The strut of an arm exoskeleton ends in a steel stub, 5.94 mm in diameter, that turns slowly to and fro in a nylon arm. Design the bearing between them.

Datum is the nylon arm's front face. The arm is 10 mm thick with an 8.1 mm hole. Directly behind it sits a 6 mm aluminium flange with a reamed 8.00 mm hole in line. Two small screws hold the flange, and they can't be tightened hard, so they must not carry the strut's side load. Plastic rings, 12 mm across, run against the bearing in front and behind; they should touch neither the arm nor the flange.

The strut can push about 80 N sideways on the stub, up to 36 mm in front of the datum. It works indoors and gets no regular oiling. Five are needed in a year.

The side load has to reach the nylon arm without passing through the small screws, so one bush goes through both holes. Its seat is 8.03 mm: a press fit in the flange, and close in the arm's 8.1 mm hole, against which it leans.

Length fights the overhang. With the collar the bearing is 17.5 mm long, so the front edge carries 80 x 52.5 / 17.5 = 240 N. Spread over the first 6 mm of a 6 mm bore, that is about 7 MPa, easy for greased phosphor bronze at slow speed. Solid bronze shouldn't run dry on steel, so grease the bore when the stub goes in.

A 10 mm collar, 1 mm thick, gives the front ring its face. At the rear the bush stands 0.5 mm out of the flange, so the other ring touches bronze only. Seat and bore are turned in one chucking, which keeps them in line. The rear end tapers over 1 mm to start the press.

The part in OpenSCAD (millimetres):

```openscad
// Hub bush.

$fn = 96;

LEAD = 0.3;
RIGGER_T = 10;
MOUNT_T = 6;
BUSH_D = 8;
BUSH_TIGHT = 0.03;
BUSH_BORE = 6;
BUSH_COLLAR_D = 10;
BUSH_COLLAR = 1;
BUSH_PROUD = 0.5;  // so that the bush alone sets the hub's end play
BUSH_LEN = RIGGER_T + MOUNT_T + BUSH_PROUD;

seat = (BUSH_D + BUSH_TIGHT) / 2;

// Half section (radius, z), with a lead-in at the collar end of the bore.
module bush() {
    rotate_extrude()
        polygon([
            [BUSH_BORE / 2, -BUSH_LEN],
            [seat - 0.3, -BUSH_LEN],
            [seat, 1 - BUSH_LEN],
            [seat, 0],
            [BUSH_COLLAR_D / 2, 0],
            [BUSH_COLLAR_D / 2, BUSH_COLLAR],
            [BUSH_BORE / 2 + LEAD, BUSH_COLLAR],
            [BUSH_BORE / 2, BUSH_COLLAR - LEAD]
        ]);
}

bush();
```
